- Fixed member of a cabinet hinge: it holds two links and a spring, and sits on a mounting plate.
- Datum: x back from the cabinet's front edge, z off its side, y along the pivots.
- Pivots for 2.5 mm pins at (x, z) = (-6, 15.8) and (2, 7.5). The front link is 13.8 mm wide, has a knuckle of 4 mm radius about its pin, and swings below and ahead of its pin.
- Spring on a 4.5 mm pin at (10, 12.6). Its fixed legs press up 3.9 mm above the pin's axis and fall 6° rearward.
- Plate: a spine 13.8 mm wide, with a crowned deck at z 11. An M4 screw at x 50.5 has a 7.2 mm head; the arm slides under it from the front and needs 2 mm of travel either way.
- An M7 × 0.75 screw at x 22 lifts the arm; it stands from z 8 to 16.5.
- Loads: 640 N forward on the front pivot and rearward on the other; 30 N along y at the nose.
- End before x 68. Yearly need: 3 million.

A channel gives both pivots two supports and straddles the plate. It is pressed from 1 mm DC01 and nickel plated, 16 mm wide outside and 14 inside, so link and spine each have 0.2 mm of total play. Pin bearing is 640 / (2 × 2.5 × 1) = 128 MPa.

The back falls 6° to follow the spring's legs. It stops 2 mm behind the front pivot, with a relief in each corner, so the link can swing. The spring pin's holes are countersunk for flush ends.

One millimetre of sheet holds little thread, so a collar flanged 1.6 mm down gives the M7 about three turns. The tail is sunk to meet the deck and ends at x 60 in an open fork 4.4 mm wide. Serrations 0.15 mm deep under the screw's head resist slip.

The weak spot is the root of the front ears. I estimate yield near 38 N along y, which must be tested.

The part in FreeCAD (millimetres):

```python
"""Arm."""

import FreeCAD as App
import Part
from FreeCAD import Vector
from math import atan2, cos, degrees, radians, sin, sqrt, tan

FRONT_PIVOT, REAR_PIVOT = (-6, 15.8), (2, 7.5)  # x, z on the arm
PIN_HOLE = 2.6
BEND_R, TIGHT_R = 0.7, 0.2  # inside radii of the pressings, as formed and as restruck
COLLAR_MOUTH = 1.2  # radius into the tapped collars, whose walls thin as they are flanged
ADJUST = 2  # either way, in depth, height and overlay
ARM_T, ARM_W, ARM_END, EAR_R = 1, 16, 60, 3
ARM_NOSE, ARM_SLOPE, ARM_WAIST = 3.4, 6, 2  # side view: the back's height over the front rivet, and its fall
BACK_START, RELIEF_END, BACK_TIP_W = -4, -2, 11.8
WINDOW_X, WINDOW_W = (30, 42), 8
OVERLAY_X, OVERLAY_D, OVERLAY_PITCH, COLLAR_D, COLLAR_H = 22, 7, 0.75, 8, 1.6  # M7
CLAMP_X = 50.5
CLAMP_D = 4
FORK_W, FORK_SEAT_L, FORK_SEAT_W, FORK_SEAT_ANGLE = 4.4, 11.6, 7.3, 55
TEETH, TOOTH_PITCH, TOOTH_DEPTH = 13, 0.8, 0.15
REAR_DECK = 11
SPRING_WIRE = 1.4
COIL_D = 6.4
COIL_X = 10
SPRING_PIN_HOLE = 4.6
SPRING_PIN_HEAD = 5.2

X, Y, Z = Vector(1, 0, 0), Vector(0, 1, 0), Vector(0, 0, 1)


def polar(start, length, angle):
    return start[0] + length * cos(radians(angle)), start[1] + length * sin(radians(angle))


def heading(a, b):
    return degrees(atan2(b[1] - a[1], b[0] - a[0]))


def arm_top(x):
    return FRONT_PIVOT[1] + ARM_NOSE - (x - FRONT_PIVOT[0]) * tan(radians(ARM_SLOPE))


def both_sides(half):
    """Corners (x, y, ...) of an outline that is symmetric about y = 0."""
    return [(x, -y, *rest) for x, y, *rest in half] + half[::-1]


FORK_SEAT = REAR_DECK + ARM_T
COIL = (COIL_X, arm_top(COIL_X) - (ARM_T + (COIL_D + SPRING_WIRE) / 2) / cos(radians(ARM_SLOPE)))  # the fixed legs lie under the arm's back
WINDOW = both_sides([(x, WINDOW_W / 2, 0.8) for x in WINDOW_X])


def prism(points, direction):
    return Part.Face(Part.makePolygon(points + points[:1])).extrude(direction)


def nearest_edge(shape, point):
    return min(shape.Edges, key=lambda e: e.CenterOfMass.distanceToPoint(point))


def punch(corners, height=25):
    """A prism on an outline with corners (x, y, radius)."""
    body = prism([Vector(x, y, 0) for x, y, _ in corners], Z * height)
    for x, y, radius in corners:
        if radius:
            body = body.makeFillet(radius, [nearest_edge(body, Vector(x, y, height / 2))])
    return body


def collared(form, x, core, outside, bottom, o):
    """The form with a hole flanged down to a collar, whose bore is a tap's core."""
    mouth = Vector(x, 0, arm_top(x) - o / cos(radians(ARM_SLOPE)))
    radius, below = (outside / 2, 0) if o else (core / 2, 2)
    form = form.cut(Part.makeCylinder(radius, 10 + below, Vector(x, 0, bottom - below)))
    return form.makeFillet(TIGHT_R if o else COLLAR_MOUTH, [nearest_edge(form, mouth)])


def flared_slot(straight, r, z, height):
    """The fork's seat, from its floor at z up, with ends of radius r at the floor."""
    top_r = r + height * tan(radians(90 - FORK_SEAT_ANGLE))
    x = CLAMP_X - straight / 2
    middle = prism(
        [Vector(x, -r, z), Vector(x, r, z), Vector(x, top_r, z + height), Vector(x, -top_r, z + height)],
        X * straight,
    )
    ends = []
    for side, turn in ((-1, 90), (1, -90)):
        end = Part.makeCone(r, top_r, height, Vector(0, 0, 0), Z, 180)
        end.rotate(Vector(0, 0, 0), Z, turn)
        end.translate(Vector(CLAMP_X + side * straight / 2, 0, z))
        ends.append(end)
    return middle.multiFuse(ends).removeSplitter()


def arm_form(o):
    """The arm's outside, or its inside at a depth o."""
    ends, drop = (-20, ARM_END + 10), o / cos(radians(ARM_SLOPE))
    half_w = ARM_W / 2 - o
    form = prism(
        [Vector(x, -half_w, -10) for x in ends] + [Vector(x, -half_w, arm_top(x) - drop) for x in ends[::-1]],
        Y * (2 * half_w),
    )
    bends = [e for e in form.Edges if abs(e.CenterOfMass.y) > 1 and all(v.Z > 0 for v in e.Vertexes)]
    form = form.makeFillet(BEND_R + ARM_T - o, bends)

    seat_w = FORK_SEAT_W + 2 * o * tan(radians(FORK_SEAT_ANGLE / 2))
    straight = FORK_SEAT_L - FORK_SEAT_W
    form = form.cut(flared_slot(straight, seat_w / 2, FORK_SEAT - o, 3))
    if o:  # round the floor of the seat
        z = FORK_SEAT - o
        form = form.makeFillet(ARM_T, [e for e in form.Edges if abs(e.CenterOfMass.z - z) < 0.01])
    else:  # round the rim of the seat
        rim = [
            e
            for e in form.Edges
            if 40 < e.CenterOfMass.x < 60 and all(abs(v.Z - arm_top(v.X)) < 1e-4 for v in e.Vertexes)
        ]
        form = form.makeFillet(ARM_T, rim)

        # coined serrations
        teeth = []
        for i in range(TEETH):
            x = CLAMP_X + (i - (TEETH - 1) / 2) * TOOTH_PITCH
            tooth = [
                Vector(x, -FORK_SEAT_W, FORK_SEAT - TOOTH_DEPTH),
                Vector(x + 2 * TOOTH_DEPTH, -FORK_SEAT_W, FORK_SEAT),
                Vector(x - 2 * TOOTH_DEPTH, -FORK_SEAT_W, FORK_SEAT),
            ]
            teeth.append(prism(tooth, Y * (2 * FORK_SEAT_W)))
        r = (FORK_SEAT_W - 0.2) / 2
        x1, x2 = CLAMP_X - straight / 2, CLAMP_X + straight / 2
        a, b = Vector(x1, -r, FORK_SEAT), Vector(x2, -r, FORK_SEAT)
        c, d = Vector(x2, r, FORK_SEAT), Vector(x1, r, FORK_SEAT)
        outline = Part.Wire([
            Part.makeLine(a, b),
            Part.Arc(b, Vector(x2 + r, 0, FORK_SEAT), c).toShape(),
            Part.makeLine(c, d),
            Part.Arc(d, Vector(x1 - r, 0, FORK_SEAT), a).toShape(),
        ])
        floor = Part.Face(outline).extrude(Vector(0, 0, -1))
        form = form.cut(Part.makeCompound(teeth).common(floor))
    return collared(form, OVERLAY_X, OVERLAY_D - OVERLAY_PITCH, COLLAR_D, arm_top(OVERLAY_X) - ARM_T - COLLAR_H, o)


def side_point(p):
    return Vector(p[0], -ARM_W, p[1])


def side_arc(centre, radius, start, end):
    """An arc of the side view, between two angles."""
    return Part.Arc(*[side_point(polar(centre, radius, a)) for a in (start, (start + end) / 2, end)]).toShape()


(ax, az), (bx, bz), inside = FRONT_PIVOT, REAR_PIVOT, ARM_W / 2 - ARM_T

# side view: the ears run into the waist with a radius of 2
link = heading(FRONT_PIVOT, REAR_PIVOT)
reach = sqrt((EAR_R + 2) ** 2 - (ARM_WAIST + 2) ** 2)
swing = degrees(atan2(ARM_WAIST + 2, reach))
waist = [polar(polar(p, d, link), ARM_WAIST + 2, link - 90) for p, d in ((FRONT_PIVOT, reach), (REAR_PIVOT, -reach))]
back = [
    (ARM_END, bz - EAR_R + 2),
    (ARM_END, 22),
    (BACK_START, 22),
    (BACK_START, az + EAR_R),
    (ax, az + EAR_R),
]
outline = Part.Wire(
    [
        side_arc(FRONT_PIVOT, EAR_R, 90, link - swing + 360),
        side_arc(waist[0], 2, link + 180 - swing, link + 90),
        Part.makeLine(*[side_point(polar(c, 2, link + 90)) for c in waist]),
        side_arc(waist[1], 2, link + 90, link + swing),
        side_arc(REAR_PIVOT, EAR_R, link + 180 + swing, 270),
        Part.makeLine(side_point((bx, bz - EAR_R)), side_point((ARM_END - 2, bz - EAR_R))),
        side_arc((ARM_END - 2, bz - EAR_R + 2), 2, -90, 0),
    ]
    + Part.makePolygon([side_point(p) for p in back]).Edges
)
side = Part.Face(outline).extrude(Y * (2 * ARM_W))
for pivot in (FRONT_PIVOT, REAR_PIVOT):
    side = side.cut(Part.makeCylinder(PIN_HOLE / 2, 2 * ARM_W, side_point(pivot), Y))
arm = arm_form(0).cut(arm_form(ARM_T)).common(side)

for y, inward in ((-ARM_W / 2, Y), (ARM_W / 2, -Y)):
    centre = Vector(COIL[0], y, COIL[1])
    arm = arm.cut(Part.makeCylinder(SPRING_PIN_HOLE / 2, 2 * ARM_T, centre, inward))
    arm = arm.cut(Part.makeCone(SPRING_PIN_HEAD / 2, 0, SPRING_PIN_HEAD / 2, centre, inward))

# open nose, window, thread and fork
nose = both_sides([(ax - 5, inside, 0), (RELIEF_END, inside, 0.5), (RELIEF_END, BACK_TIP_W / 2, 0.5), (BACK_START, BACK_TIP_W / 2, 0.5)])
fork = both_sides([(CLAMP_X - ADJUST - CLAMP_D / 2, FORK_W / 2, CLAMP_D / 2), (ARM_END, FORK_W / 2, 1), (ARM_END, inside, 0), (ARM_END + 2, inside, 0)])
arm = (
    arm.cut(punch(nose))
    .cut(punch(WINDOW))
    .cut(Part.makeCylinder(OVERLAY_D / 2, 25, Vector(OVERLAY_X, 0, 0)))
    .cut(punch(fork))
)

result = arm.removeSplitter()
Part.show(result)
```
